Front half of a posable arm on a small spaceman figure; 50,000 a year. The arm is split by the plane through its shoulder axis. Positions are in mm out from the torso's middle and down from that axis.

- Torso: a wall from 26.3 to 27.4 out with a 9.5 mm bore, then an 11.6 mm bore to 30.6. Both bores split open, so the arm can be laid in.
- A 9 x 1.5 mm O-ring in the larger bore must give about 60 mN m of friction.
- Forward stop, 88° from hanging: a torso rib, its underside 2.2 above the axis, from 6.6 ahead of it and 23.7 to 27.3 out.
- Back half: 4.3 mm screw sockets, 1 deep, at (39.1, 8.6) and (42.3, 30.6), for 2 x 6 mm screws.
- Hand: neck 4 x 5.6 at (39.9, 45.2), leaning 19.6° inward on its way down, with an 8.4 mm wide flange inside the cuff.
- Cuff button: 3.2 mm stem, 38.5 down, through a wall from 47.4 to 50.4 out, with a 5.2 mm flange behind that wall.

An arm that stays where it is put needs a captive pivot with friction, and the torso's split bores allow one without any fastener. This half carries half of a flanged peg. The 12.4 mm flange sits behind the torso's wall, the neck is 9.2 mm, and an 11.3 mm journal runs in the outer bore. The ring has 1.2 mm of height between neck and bore, so its 1.5 mm cord is squeezed by a fifth.

Half of a 5 mm lug hangs from the flange, 8.2 mm from the axis, and meets the torso's rib at 88°.

The piece is injection moulded in ABS with 1.6 mm walls, 1.1 mm under the forearm's sunk panel, and drawn forward. The peg is cored out along its axis. A 2.8 mm core would leave 3.2 mm of plastic at the neck and 4.25 mm at the journal, two to nearly three times the walls, and these would sink. So the core is 6 mm wide through flange and neck, which leaves 1.6 mm at the neck. Carried straight on, it would still leave 3.5 mm in the shoulder, where a sink shows, so from the journal on it flares to 8.2 mm: the journal's wall falls from 2.65 to 1.85 mm along its length, and the shoulder's is 2.5 mm at most. There and in the 2.6 mm flange a slight sink can remain. The back half's designer is asked for the same core. Two 4.1 mm bosses stand 1 mm past the seam, nest in the back half's sockets and so locate it. The seam cuts the wrist slot and the button's hole, so closing the arm traps both parts.

The model, in build123d:

```python
"""Right arm front. From the torso's middle, on the shoulder axis, x runs out, y forward and z up, so places below the axis have a negative z."""

import functools
import math
from bisect import bisect
from itertools import accumulate
from build123d import *

DRAFT = 1.0
BOSS_DRAFT = 0.9
WELL_DRAFT = 0.7
RIB_DRAFT = 0.7
SKIN_DRAFT = 1.5
PLAY, RUNNING_PLAY, LEAD_IN = 0.1, 0.15, 0.3  # play is on each side
PILOT_D, PILOT_DEPTH, CLEARANCE_D = 1.6, 5.4, 2.4
BOSS_D = 4.1
WELL_D, WELL_BOSS_D, WELL_FLOOR = 4.6, 7.0, 1.4
SPIGOT, SPIGOT_SEAT_D = 1.0, 4.3  # each boss nests in the foot of its well and locates the halves
PEG_NECK_D, PEG_BORE_D = 9.2, 11.6
SHOULDER_X = 30.6
SHOULDER_PAD_X = 26.3
SHOULDER_STEP_X = 29.3
PEG_FLANGE_D, PEG_FLANGE_THICK, LUG_WIDTH, LUG_REACH = 12.4, 2.6, 5.0, 8.2
LIMB_WALL = 1.6
UPPER_ARM = ((31.3, -4.2, 35.8, 3.9, 5.6, 5.6, 2.2), (31.2, -8, 41.8, -1.7, 7.8, 6.8, 2.3), (31.7, -12.7, 45.5, -9.5, 9, 6.6, 2.4),
             (32.7, -17.3, 45.2, -15.5, 9, 5.4, 2.5), (34, -20.3, 44, -18.4, 7.6, 4.1, 2.5), (34.6, -24.5, 43.6, -22.8, 7, 3.8, 2.5))
FOREARM = ((32.4, -20.6, 46.2, -18.7, 8.7, 5.4, 2.8), (30.8, -23.2, 47.7, -21.3, 9.6, 7.2, 2.8), (31.4, -30, 49, -29.5, 9.1, 9.2, 2.8),
           (31.9, -35.5, 50, -37.3, 8.3, 10.4, 2.8), (32.1, -39.6, 49.3, -43.3, 7.6, 10.6, 2.8), (32.6, -42.6, 47.2, -47.8, 6.7, 9.9, 2.8))
CUFF_CUTAWAY = 22.0
ARM_SCREWS = ((39.1, -8.6), (42.3, -30.6))
PANEL_DEPTH = 0.5
ARM_PLATE, ARM_PLATE_HALF = ((37.4, 2.2), (38.3, 2.5), (42.5, -1.4), (45.4, -6.2), (46.3, -9.8), (46.1, -12.6), (44.4, -13), (44.4, -9.6), (41, -2.4)), 2.8  # down the outside of the upper arm
TRIM_X = 50.4
TRIM_Z = -38.5
WRIST_TRIM_D = 8.0
TRIM_STEM_D = 3.2
TRIM_PAD_X = 47.4
WRIST_NECK = (4.0, 5.6)
ON_BASE = (Align.CENTER, Align.CENTER, Align.MIN)
BODY_FRAME = (Vector(1, 0, 0), Vector(0, 0, 1), Vector(0, 1, 0))  # across, up, and the way that the halves part
LEG_FRAME = (Vector(0, 1, 0), Vector(0, 0, 1), Vector(1, 0, 0))


def tan(degrees):
    return math.tan(math.radians(degrees))


def counterclockwise(corners):
    area = sum(p[0] * q[1] - p[1] * q[0] for p, q in zip(corners, [*corners[1:], corners[0]]))
    return list(corners if area > 0 else reversed(corners))


def arch(a, b, rise, fullness, draft):
    """A superelliptic arch from a to b that rises by the vector rise, and leans in from both feet by the draft."""
    middle, out, half = (a + b) / 2, (a - b).normalized(), (a - b).length / 2
    lean = min(tan(draft) * rise.length, 0.6 * half)
    turns = [k * math.pi / 400 for k in range(401)]
    heights = [abs(math.sin(t)) ** (2 / fullness) if 0 < k < 400 else 0 for k, t in enumerate(turns)]
    fine = [middle + out * ((half - lean * h) * math.copysign(abs(math.cos(t)) ** (2 / fullness), math.cos(t))) + rise * h for t, h in zip(turns, heights)]
    run = [0, *accumulate((q - p).length for p, q in zip(fine, fine[1:]))]
    spots = [(bisect(run, s := run[-1] * k / 12) - 1, s) for k in range(1, 12)]
    points = [a, *(fine[i] + (fine[i + 1] - fine[i]) * ((s - run[i]) / (run[i + 1] - run[i])) for i, s in spots), b]
    ways = [(rise * way - out * lean).normalized() * (run[-1] / 12) for way in (1, -1)]
    return Edge.make_spline(points, ways, parameters=list(range(13)), scale=False)


def even(rows, step):
    """Rows at even steps, on curves that pass through the given ones and never overshoot them."""
    gaps = [max(math.dist(a[:2], b[:2]), math.dist(a[2:4], b[2:4]), abs(a[4] - b[4])) for a, b in zip(rows, rows[1:])]
    rates = [[(v - u) / h for u, v in zip(a, b)] for a, b, h in zip(rows, rows[1:], gaps)]
    slopes = [rates[0], *([2 * p * q / (p + q) if p * q > 0 else 0 for p, q in zip(a, b)] for a, b in zip(rates, rates[1:])), rates[-1]]
    out, count = [], max(round(sum(gaps) / step), 3)
    for i in range(count + 1):
        s, k = i * sum(gaps) / count, 0
        while k < len(gaps) - 1 and s > gaps[k]:
            s, k = s - gaps[k], k + 1
        t, h = s / gaps[k], gaps[k]
        out.append([(1 + 2 * t) * (1 - t) ** 2 * a + t * (1 - t) ** 2 * h * p + t * t * (3 - 2 * t) * b + t * t * (t - 1) * h * q
                    for a, b, p, q in zip(rows[k], rows[k + 1], slopes[k], slopes[k + 1])])
    return out


def inset(rows, wall):
    """The rows of the room that a wall of that thickness leaves inside, with both ends closed."""
    out, last = [], len(rows) - 1
    for k, row in enumerate(rows):
        before, after = rows[max(k - 1, 0)], rows[min(k + 1, last)]
        a, b = Vector(row[:2]), Vector(row[2:4])
        step_a, step_b = Vector(after[:2]) - Vector(before[:2]), Vector(after[2:4]) - Vector(before[2:4])
        across = (b - a).normalized()
        along = Vector(-across.Y, across.X) * math.copysign(1, across.cross(step_a + step_b).Z)
        run = (step_a + step_b).dot(along) / 2
        slopes = [-step_a.dot(across) / step_a.dot(along), step_b.dot(across) / step_b.dot(along), (after[4] - before[4]) / run, (after[5] - before[5]) / run]
        mean = sum(slopes) / 4
        shift = wall * (1 if k == 0 else -1 if k == last else mean / math.hypot(1, mean))
        less = [wall * math.hypot(1, s) - s * shift for s in slopes]
        a, b = a + across * less[0] + along * shift, b - across * less[1] + along * shift
        out.append((a.X, a.Y, b.X, b.Y, row[4] - less[2], row[5] - less[3], row[6]))
    return tuple(out)


@functools.cache
def half_body(rows, side, wall=0.0, frame="body", step=1.6, end_lean=2.0):
    """That side's half of a smooth body through the rows; with a wall, the room inside it, which reaches past the parting."""
    across, up, way = BODY_FRAME if frame == "body" else LEG_FRAME
    laid, past = even(inset(rows, wall) if wall else rows, step), 0.3 + wall / 4
    places = [(across * r[0] + up * r[1], across * r[2] + up * r[3]) for r in laid]
    sections = []
    for k, (row, (a, b)) in enumerate(zip(laid, places)):
        onward = way.cross(b - a).normalized()
        onward *= math.copysign(1, onward.dot(places[-1][0] - places[0][0]))
        share = k / (len(laid) - 1)
        rising = way * side + onward * tan(2.0 * (1 - share) - end_lean * share ** 2)
        a, b = a - rising * past, b - rising * past
        sections.append(Wire([arch(a, b, rising * (row[5 if side > 0 else 4] + past), row[6], SKIN_DRAFT), Edge.make_line(b, a)]))
    return Solid.make_loft(sections).split(Plane(way * (-side * wall / 8), z_dir=way * side))


def slab(outline, side, frame="body", draft=DRAFT, start=0.0, reach=30.0, corner=0.0):
    """A drafted prism on an outline in the parting plane, that runs out on that side."""
    across, up, way = BODY_FRAME if frame == "body" else LEG_FRAME
    plane = Plane(way * side * start, x_dir=across, z_dir=way * side)
    corners = counterclockwise([(u, v * plane.y_dir.dot(up)) for u, v in outline])
    with BuildPart() as prism:
        with BuildSketch(plane) as sketch:
            Polygon(*corners, align=None)
            if corner:
                fillet(sketch.vertices(), corner)
        extrude(amount=reach - start, taper=draft)
    return prism.part


def span(u0, u1, v0, v1):
    return [(u0, v0), (u1, v0), (u1, v1), (u0, v1)]


def turned(profile, arc=360, centre=(0, 0, 0), seam=(0, 0, 1)):
    """A profile of (x, radius) corners, turned about an axis along x."""
    with BuildPart() as body:
        with BuildSketch(Plane(centre, x_dir=(1, 0, 0), z_dir=Vector(1, 0, 0).cross(Vector(seam)))):
            with BuildLine():
                Polyline(*profile, close=True)
            make_face()
        revolve(axis=Axis(centre, (1, 0, 0)), revolution_arc=arc)
    return body.part


def bosses(joints, length, mode=Mode.ADD):
    with Locations(*(Location(j) * Rot(180, 0, 0) for j in joints)):
        Cone(BOSS_D / 2, BOSS_D / 2 + length * tan(BOSS_DRAFT), length, align=ON_BASE, mode=mode)


def pilot_holes(joints, depth=PILOT_DEPTH, diameter=PILOT_D):
    """Drafted, and of the pilot's size halfway down the thread."""
    mouth = diameter / 2 + PILOT_DEPTH / 2 * tan(DRAFT)
    with Locations(*(Location(j) * Rot(180, 0, 0) for j in joints)):
        Cone(mouth, mouth - depth * tan(DRAFT), depth, align=ON_BASE, mode=Mode.SUBTRACT)


def well_bosses(joints, length, mode=Mode.ADD):
    with Locations(*(Location(j) * Pos(0, 0, -SPIGOT) for j in joints)):
        Cone(WELL_BOSS_D / 2, WELL_BOSS_D / 2 + length * tan(BOSS_DRAFT), length, align=ON_BASE, mode=mode)


def wells(joints, length):
    with Locations(*(Location(j) * Pos(0, 0, WELL_FLOOR) for j in joints)):
        Cone(WELL_D / 2, WELL_D / 2 + length * tan(WELL_DRAFT), length, align=ON_BASE, mode=Mode.SUBTRACT)
    with Locations(*(Location(j) * Pos(0, 0, -SPIGOT) for j in joints)):
        Cylinder(SPIGOT_SEAT_D / 2, SPIGOT, align=ON_BASE, mode=Mode.SUBTRACT)
        Cone(SPIGOT_SEAT_D / 2 + LEAD_IN, SPIGOT_SEAT_D / 2, LEAD_IN, align=ON_BASE, mode=Mode.SUBTRACT)
        Cylinder(CLEARANCE_D / 2, SPIGOT + WELL_FLOOR, align=ON_BASE, mode=Mode.SUBTRACT)


def joints_along_y(places, y, way=-1):
    return [Plane((x, y, z), x_dir=(1, 0, 0), z_dir=(0, way, 0)) for x, z in places]


ARM_JOINTS = joints_along_y(ARM_SCREWS, -SPIGOT)


def arm_bodies(side, wall=0.0):
    return [half_body(UPPER_ARM, side, wall), half_body(FOREARM, side, wall, end_lean=CUFF_CUTAWAY if side > 0 else 2.0)]


CUFF_INNER, CUFF_OUTER = Vector(FOREARM[-1][0], 0, FOREARM[-1][1]), Vector(FOREARM[-1][2], 0, FOREARM[-1][3])
WRIST = Plane((CUFF_INNER + CUFF_OUTER) / 2, x_dir=CUFF_OUTER - CUFF_INNER, z_dir=(CUFF_OUTER - CUFF_INNER).cross(Vector(0, 1, 0)))


@functools.cache
def arm_openings(side):
    """The core of the shoulder, the slot for the hand and the hole for the trim."""
    with BuildPart() as openings:
        # the core flares behind the neck, to keep the journal and the shoulder from being thick lumps
        add(turned([(SHOULDER_PAD_X - 3.2, 0), (SHOULDER_PAD_X - 3.2, 3), (SHOULDER_STEP_X + 0.5, 3), (SHOULDER_X + 0.5, 4.1), (SHOULDER_X + 4.6, 2), (SHOULDER_X + 4.8, 0)], seam=(0, -side, 0)))
        add(turned([(TRIM_PAD_X - 0.5, 0), (TRIM_PAD_X - 0.5, TRIM_STEM_D / 2 + PLAY), (TRIM_X + 1, TRIM_STEM_D / 2 + PLAY), (TRIM_X + 1, 0)], centre=(0, 0, TRIM_Z), seam=(0, -side, 0)))
        with Locations(WRIST.offset(1.2)):
            Box(WRIST_NECK[0] + (2 * PLAY if side < 0 else 0.9), WRIST_NECK[1] + 2 * PLAY, 4.6)
    return openings.part


def arm_panel(side):
    """The sunk panel on the forearm's inner side, less the ribs that stand in it."""
    if side > 0:
        outline, ribs = [(27, -24.6), (42.2, -26.8), (42.4, -52), (27, -52)], [span(26, 38.3, -33.4, -30), span(26, 38, -38.2, -36)]
    else:
        outline, ribs = [(27, -24.6), (38.4, -26.6), (38.4, -41.6), (27, -38.6)], [[(26, z), (40, z - 4.6), (40, z - 6.6), (26, z - 2)] for z in (-25.4, -29.3, -33.2)]
    with BuildPart() as panel:
        add(slab(outline, side, draft=-DRAFT, start=-1, reach=13, corner=4 if side > 0 else 1))
        add([slab(rib, side, start=-1, reach=13, corner=0.8) for rib in ribs], mode=Mode.SUBTRACT)
        add(arm_bodies(side, PANEL_DEPTH)[1], mode=Mode.SUBTRACT)
    return panel.part


@functools.cache
def arm_half(side):
    flange, face, journal = SHOULDER_PAD_X - 0.2, SHOULDER_X + 0.15, PEG_BORE_D / 2 - RUNNING_PLAY
    peg = [(flange - PEG_FLANGE_THICK, 0), (flange - PEG_FLANGE_THICK + 0.1, PEG_FLANGE_D / 2), (flange - 0.05, PEG_FLANGE_D / 2), (flange, PEG_NECK_D / 2),
           (SHOULDER_STEP_X, PEG_NECK_D / 2), (SHOULDER_STEP_X, journal), (face, journal), (face + 0.1, 6.5), (face + 2.4, 5.8), (face + 6.6, 3), (face + 6.8, 0)]
    with BuildPart() as fittings:
        add(slab(span(TRIM_PAD_X, 52, TRIM_Z - 3.5, TRIM_Z + 3.5), side, draft=-RIB_DRAFT, start=-1))
        if side < 0:
            well_bosses(ARM_JOINTS, 12)
        else:
            bosses(ARM_JOINTS, 13)
    with BuildPart() as room:
        add(arm_bodies(side, LIMB_WALL))
        add(fittings.part, mode=Mode.SUBTRACT)
    with BuildPart() as half:
        add(arm_bodies(side))
        add(arm_panel(side), mode=Mode.SUBTRACT)
        add(turned(peg, 180, seam=(0, 0, -side)))
        add(slab(span(flange - PEG_FLANGE_THICK + 0.2, flange - 0.3, -LUG_REACH, -3), side, draft=0, reach=LUG_WIDTH / 2))
        add(turned([(47, 0), (47, WRIST_TRIM_D / 2 + 1.6), (TRIM_X - 0.1, WRIST_TRIM_D / 2 + 0.7), (TRIM_X, 0)], 180, (0, 0, TRIM_Z), (0, 0, -side)))
        add(slab(ARM_PLATE, side, draft=3, reach=ARM_PLATE_HALF))
        if side < 0:
            add(slab([(37.6, -21.6), (43.4, -20.8), (42.9, -17), (37.1, -17.8)], side, draft=3, start=6, reach=10.2, corner=0.8))  # elbow pad
        add(room.part, mode=Mode.SUBTRACT)
        add(arm_openings(side), mode=Mode.SUBTRACT)
        if side < 0:
            wells(ARM_JOINTS, 12)
        else:
            bosses(ARM_JOINTS, SPIGOT)
            pilot_holes(ARM_JOINTS[:1])
            pilot_holes(ARM_JOINTS[1:], 8)
    return half.part


result = arm_half(1)
```
